A dust cover and seat for an optical encoder at the back of a motor. Heights run rearward from the bell's back face.

- Bell: 16 mm central hole; a 2.05 mm hole, 2.5 mm deep, on 13 mm radius at 0°; two M2.5 threads on 18 mm radius at 115 and 245°.
- Code wheel: 25.4 mm disc at 3.2 to 3.5 mm; hub 13 mm diameter, from 2 to 8 mm.
- The hub's set screw faces 180°, at 5.75 mm height, and must be reachable by key.
- Reader: 9 mm wide, from 9.8 to 17.5 mm radius at 180°, 0.2 to 8.5 mm high. It slides in radially over the disc, already fixed to its board, and needs a stop.
- The board, 32 mm across, lies at 8.5 mm and is the lid. Two ears, 8 mm wide with 3.2 mm holes, reach out over the M2.5 threads.
- About 100 °C. Moulds have no slides. 2,000 a year.

The reader must meet the disc squarely every time, so this cup is a gauge as much as a cover. I mould it in PA6-GF30, which stays stiff at 100 °C, in two plates parted at the bell's face.

A 15.9 mm pilot, 2 mm long, centres it in the bell's hole, and a 1.9 mm peg sets its angle. The cup is 32 mm across at its foot, with a wall that draft thins from 1.5 to 1.2 mm, and leaves about 1.8 mm round the disc.

At 180° a 9.1 mm window runs the full height and through the floor. It first lets the key reach the set screw, then guides the reader in to a stop at 9.8 mm radius. Because it is open at the rim, the mould needs no slide.

The rim stands 8.5 mm high to carry the board. Two bosses with 2.9 mm holes let the board's screws pass through to the bell. Draft is 1°, save on the pilot, the peg and the 13.5 mm bore: these are straight, and at 2 to 3.2 mm long they still eject.

CAD program (CadQuery, mm):

```python
"""Encoder shroud. A cup whose pilot centres it in the bell. Its window lets the key reach the set screw, then guides the reader to its stop."""

import math
import cadquery as cq

EDGE = 0.3
DRAFT = 1
ROOT_FILLET = 0.6
SHAFT_HOLE = 16
READER_FROM = 9.8
READER_W = 9
SHROUD_D = 32
SHROUD_WALL = 1.5
SHROUD_FLOOR = 1.2
SHROUD_H = 8.5
SHROUD_BOSS_D = 6
SHROUD_HOLE = 2.9
SHROUD_PILOT_L = 2
SHROUD_BORE = 13.5
SHROUD_PLAY = 0.1
SHROUD_PEG_R = 13
SHROUD_PEG_D = 1.9
SHROUD_SCREW_R, SHROUD_SCREW_ANGLES = 18, (115, 245)


def polar(r, angle):
    return r * math.cos(math.radians(angle)), r * math.sin(math.radians(angle))


def ring_of(r, angles):
    return [polar(r, a) for a in angles]


SHROUD_SCREWS = ring_of(SHROUD_SCREW_R, SHROUD_SCREW_ANGLES)

draft = SHROUD_H * math.tan(math.radians(DRAFT))

outline = (
    cq.Sketch()
    .circle(SHROUD_D / 2)
    .push(SHROUD_SCREWS)
    .circle(SHROUD_BOSS_D / 2)
    .reset()
    .clean()
    .vertices()
    .filter(lambda v: abs(v.Y) > 1 and math.isclose(math.hypot(v.X, v.Y), SHROUD_D / 2, abs_tol=1e-4))
    .fillet(ROOT_FILLET)
    .reset()
)
cavity = cq.Solid.makeCone(
    SHROUD_D / 2 - SHROUD_WALL, SHROUD_D / 2 - SHROUD_WALL + draft, SHROUD_H, cq.Vector(0, 0, SHROUD_FLOOR)
)
pilot = (
    cq.Workplane("XY")
    .circle((SHAFT_HOLE - SHROUD_PLAY) / 2)
    .extrude(-SHROUD_PILOT_L)
    .faces("<Z")
    .chamfer(EDGE)
)
bore = cq.Workplane("XY", origin=(0, 0, -SHROUD_PILOT_L)).circle(SHROUD_BORE / 2).extrude(SHROUD_H)
peg = cq.Workplane("XY", origin=(SHROUD_PEG_R, 0, 0)).circle(SHROUD_PEG_D / 2).extrude(-SHROUD_PILOT_L)
window = (
    cq.Workplane("XY", origin=(-READER_FROM - SHROUD_D / 4, 0, 0))
    .rect(SHROUD_D / 2, READER_W + SHROUD_PLAY)
    .workplane(offset=SHROUD_H)
    .rect(SHROUD_D / 2 + 2 * draft, READER_W + SHROUD_PLAY + 2 * draft)
    .loft()
)
screw_holes = (
    cq.Workplane("XY")
    .pushPoints(SHROUD_SCREWS)
    .eachpoint(cq.Solid.makeCone(SHROUD_HOLE / 2, SHROUD_HOLE / 2 + draft, SHROUD_H))
)

result = (
    cq.Workplane("XY")
    .placeSketch(outline)
    .extrude(SHROUD_H, taper=DRAFT)
    .cut(cavity)
    .edges(cq.selectors.NearestToPointSelector((0, 0, SHROUD_FLOOR)))
    .fillet(ROOT_FILLET)
    .union(pilot)
    .cut(bore)
    .union(peg)
    .cut(window)
    .cut(screw_holes)
)
```
